A 9 kg camera drone stands on two of these, one under each leg. It is the piece that wears and breaks first, and the owner pays, so it must be cheap.

- The leg's fitting grips it at the middle, in a 12.1 mm bore 44 mm long, by glue.
- A bought rubber ring for 12 mm tube, 20 mm long, goes on each end and touches the ground.
- The rings' centres must be at least 300 mm apart.
- A 2 g landing may put 88 N on one ring alone.
- It is raised in flight, so keep it light. Outdoor use; 200 a year.

A straight tube sawn to length is the cheapest answer: phenolic laminate, 12 mm outside to suit the bore and the rings, 350 mm long. That puts the rings' centres 330 mm apart. It weighs about 30 g.

The landing on one ring decides the wall. From the ring's centre to the fitting's edge is 143 mm, so the bending is 12.6 N m. With a 2 mm wall the section modulus is 136 mm³ and the stress 92 MPa; a 1.5 mm wall would give 109 MPa. Even 92 MPa is close to the laminate's strength, so this case has no real margin and needs a load test. If the tube fails it, carbon tube of the same size fits the same fitting, at a higher price.

The model, in build123d:

```python
"""Skid."""

from build123d import *

SKID_D = 12
SKID_L = 350
SKID_WALL = 2
UP, DOWN = (Align.CENTER, Align.CENTER, Align.MIN), (Align.CENTER, Align.CENTER, Align.MAX)


def holes(face, spots, d, depth):
    """Holes into the part being built, from a plane whose normal points out of it."""
    with Locations(*[face.location * Pos(*spot) for spot in spots]):
        Cylinder(d / 2, depth, align=DOWN, mode=Mode.SUBTRACT)


def level(z):
    return Plane.XY.offset(z)


CENTRE = [(0, 0)]
d = SKID_D
length = SKID_L
wall = SKID_WALL

with BuildPart() as stock:
    Cylinder(d / 2, length, align=UP)
    holes(level(length), CENTRE, d - 2 * wall, length)

result = stock.part
```
